- Joins a short exhaust pipe to the back panel of an instrument, so that a laboratory's 100 mm hose can be pushed on.
- Datum: centre of the outlet, on the panel's outer face.
- Panel: slotted as a finger guard within a circle of 92 mm. M3 threads at x = ±48, z = ±48.
- Pipe: steel, 100 mm outside, 1.5 mm wall, 36.5 long, square to the panel and joined for good. The hose and its clamp need room all round it.
- Warm air from a 200 m³/h blower passes through. The outlet must not be narrowed.
- Someone may tug the hose sideways with 50 N.
- The pipe must come off the panel with a screwdriver.
- 400 a year.

A flat plate is enough, so it is laser-cut from 1.5 mm steel, the same thickness as the pipe's wall, which suits the weld between them. Both are powder coated together afterwards.

The bore is 92 mm, equal to the slotted circle, so it covers none of the slots. The pipe is 97 mm inside and stands on the plate with a 2.5 mm ledge within it.

The plate is 112 mm square. That leaves 6 mm outside the pipe at the narrowest place for the weld, and 8 mm from each screw to the edges. The 8 mm corner radius is centred on the screw. The screws lie in the corners, 68 mm from the centre, so their heads stay well clear of hose and clamp.

A 50 N tug at the pipe's end, 38 mm out, gives 1.9 N m. Over 96 mm between screws that is only 10 N each.

The part in CadQuery (millimetres):

```python
"""Exhaust flange, drawn lying flat: z = 0 is the panel's outer face and z points out of it, so the brief's z is -y here."""

import cadquery as cq

SKIN = 1.5
BLOWER_X = -190
EXHAUST_Z = 540
EXHAUST_SCREWS = [(BLOWER_X + u * 48, EXHAUST_Z + v * 48) for u in (-1, 1) for v in (-1, 1)]
EXHAUST_D = 92
CLEAR = {3: 3.4, 4: 4.5}


flange = (
    cq.Workplane("XY")
    .box(112, 112, SKIN, centered=(True, True, False))
    .edges("|Z")
    .fillet(8)
    .faces(">Z")
    .workplane(origin=(0, 0, SKIN))
    .hole(EXHAUST_D)
    .center(-BLOWER_X, -EXHAUST_Z)
    .pushPoints(EXHAUST_SCREWS)
    .hole(CLEAR[3])
)

result = flange
```
